- The ring that a user turns to focus a small telescope, and reads to find a setting again.
- Datum: the front face of a rib, 53.6 mm across and 2 mm wide, that travels with the ring but does not turn. Ahead of it the rib's barrel is 51.4 mm across. The ring must pull this rib backwards, and keep 0.2 mm clear of rib and barrel all round.
- Behind the rib, a brass sleeve's flange, 53.94 mm across, lies from 3.5 to 7.5 mm. It has three radial holes, 2.1 mm across and 1.4 mm deep, at 5.5 mm, 120 degrees apart. The ring drives it both ways and along the axis. A wave spring, 53.6 mm across, fills the 1.5 mm between rib and flange, and keeps the rib against the ring with 15 N.
- One turn moves the focus 18 mm; the travel is 17 mm. Readings to 0.1 mm, against a dot just ahead of the ring.
- An M3 lock screw with a 4.5 mm knob must reach the barrel through the ring.
- Room: 12.7 mm ahead, 9 mm behind, 61 mm across.
- Worst load: 3 N m with 360 N along the axis.
- Gloves, dew. 1,500 a year.

The ring has to pull a rib, drive a sleeve and carry a scale. The bore is 51.8 mm over the barrel, then opens to 54 mm. The step between them, 12.5 mm from the front, bears on the rib over 0.9 mm: 360/(π x 52.7 x 0.9) = 2.4 MPa.

Three M2 set screws at the rear reach into the sleeve's holes. Each takes 360/3 = 120 N along the axis and 3000/27/3 = 37 N round it.

The front 6 mm is a smooth 57 mm band. A 0.1 mm tick is 2 degrees, or 1 mm of arc. The 171 ticks fill 340 degrees, and every fifth is longer. Without figures a setting must be counted out over up to 34 long ticks, so every tenth tick has its figure, 0 to 17. The figures are 2 mm high, in lines 0.3 mm wide, and stand in the 3 mm of band behind the long ticks, upright for a user behind the telescope. The M3 hole sits in the gap that is left, with 2.6 mm of thread.

Behind the band the grip rises to 59.5 mm, with 100 flutes 0.4 mm deep for gloves.

Aluminium 6061-T6 is turned from fluted tube and black anodised. The ticks and figures are then milled 0.06 mm deep through the coat, so they show bright.

The part in FreeCAD (millimetres):

```python
"""Focus ring. Its front face is at z = 0 and z runs backwards; the brief's datum, the front face of the rib, is at z = 12.5."""

import FreeCAD as App
import Part
from FreeCAD import Vector

EDGE = 0.25
GAP = 0.2
SHIELD_L = 48
TRIM_L = 2
COLLAR_L = 12.3
BODY_D = 51.4
RIB_W = 2
WAVE_H = 1.5
FLOAT = 0.2
LEAD = 18
TRAVEL = 17
SEAT_D = 54
SEAT_W = 4
FOCUS_D, FOCUS_BORE, FOCUS_L, SCALE_W = 57, BODY_D + 2 * FLOAT, 20, 6
GRIP_D, GRIP_START, GRIP_BEVEL = 59.5, 7, 0.8
FLUTES, FLUTE_D, FLUTE_DEPTH = 100, 1.5, 0.4
TICK_STEP, TICK_L, LONG_TICK_L = 0.1, 2, 3
TICK_D, TICK_DEPTH = 1, 0.06  # round-bottomed, and cut through the anodising so that they show bright
FIGURE_H, FIGURE_W, FIGURE_LINE = 2, 1.2, 0.3  # one digit; as deep as the ticks
FIGURE_AT, DIGIT_STEP = (LONG_TICK_L + SCALE_W) / 2, 3  # the digits of a figure are 3 degrees apart
# The bars of the digits 0 to 9, by their ends on a keypad with 7 8 9 at the top
DIGITS = ["13 39 79 17", "28", "79 69 46 14 13", "79 39 46 13", "47 46 39",
          "79 47 46 36 13", "79 17 46 36 13", "79 39", "79 17 39 46 13", "79 47 46 39 13"]
SET_SCREWS = 3
SET_D = 2
SET_L = 4
SET_AT = FOCUS_L - SEAT_W / 2
SET_ANGLE = -15
LOCK_D, LOCK_L = 3, 4
LOCK_AT = 3
COLLAR_X = SHIELD_L + TRIM_L
FOCUS_X = COLLAR_X + COLLAR_L + GAP
WAVE_X = FOCUS_X + FOCUS_L - SEAT_W - WAVE_H
DEGREES_PER_MM = 360 / LEAD
SCALE_START = (360 - TRAVEL * DEGREES_PER_MM) / 2
SET_SPACING = range(0, 360, 360 // SET_SCREWS)
TICKS = [(round(SCALE_START + k * TICK_STEP * DEGREES_PER_MM), TICK_L if k % 5 else LONG_TICK_L)
         for k in range(round(TRAVEL / TICK_STEP) + 1)]


def around(shape, angle):
    """The shape turned about the axis of the ring."""
    return shape.rotated(Vector(0, 0, 0), Vector(0, 0, 1), angle)


def radial_hole(d, r, depth, z, angle=0):
    """A hole into a barrel of radius r, to be cut; it also reaches outward, clear of the surface."""
    return around(Part.makeCylinder(d / 2, 2 * depth, Vector(r - depth, 0, z), Vector(1, 0, 0)), angle)


def digit_bar(ends, angle):
    """One bar of a digit, to be cut from the band; the digit's top is towards the front."""
    (left, low), (right, high) = [((int(key) - 1) % 3 - 1, (int(key) - 1) // 3 - 1) for key in ends]
    across, up = (FIGURE_W - FIGURE_LINE) / 2, (FIGURE_H - FIGURE_LINE) / 2
    width = (right - left) * across + FIGURE_LINE
    height = (high - low) * up + FIGURE_LINE
    corner = Vector(
        FOCUS_D / 2 - TICK_DEPTH,
        -(left + right) / 2 * across - width / 2,
        FIGURE_AT - (low + high) / 2 * up - height / 2,
    )
    return around(Part.makeBox(2 * TICK_DEPTH, width, height, corner), angle)


def make_focus_blank():
    shoulder = WAVE_X - RIB_W - FOCUS_X
    profile = [
        (FOCUS_BORE / 2, 0),
        (FOCUS_D / 2 - EDGE, 0),
        (FOCUS_D / 2, EDGE),
        (FOCUS_D / 2, SCALE_W),
        (GRIP_D / 2, GRIP_START),
        (GRIP_D / 2, FOCUS_L - GRIP_BEVEL),
        (GRIP_D / 2 - GRIP_BEVEL, FOCUS_L),
        (SEAT_D / 2 + EDGE, FOCUS_L),
        (SEAT_D / 2, FOCUS_L - EDGE),
        (SEAT_D / 2, shoulder),
        (FOCUS_BORE / 2, shoulder),
    ]
    points = [Vector(r, 0, z) for r, z in profile]
    face = Part.Face(Part.makePolygon(points + points[:1]))
    return face.revolve(Vector(0, 0, 0), Vector(0, 0, 1), 360)


flute = Part.makeCylinder(FLUTE_D / 2, FOCUS_L, Vector((GRIP_D + FLUTE_D) / 2 - FLUTE_DEPTH, 0, 0))
flutes = [around(flute, k * 360 / FLUTES) for k in range(FLUTES)]
ring = make_focus_blank().cut(flutes)

tick_centre = Vector((FOCUS_D + TICK_D) / 2 - TICK_DEPTH, 0, 0)
ticks = [around(Part.makeCylinder(TICK_D / 2, length, tick_centre), angle) for angle, length in TICKS]
ring = ring.cut(ticks)

# Every tenth tick is a whole millimetre, and has its figure
bars = []
for number, (tick_angle, _) in enumerate(TICKS[::10]):
    digits = str(number)
    for place, digit in enumerate(digits):
        digit_angle = tick_angle + DIGIT_STEP * ((len(digits) - 1) / 2 - place)
        for ends in DIGITS[int(digit)].split():
            bars.append(digit_bar(ends, digit_angle))
figures = bars[0].multiFuse(bars[1:]).removeSplitter()
ring = ring.cut(figures)

ring = ring.cut(radial_hole(LOCK_D, FOCUS_D / 2, LOCK_L, LOCK_AT))
for angle in SET_SPACING:
    ring = ring.cut(radial_hole(SET_D, GRIP_D / 2, SET_L, SET_AT, SET_ANGLE + angle))

result = ring
Part.show(result)
```
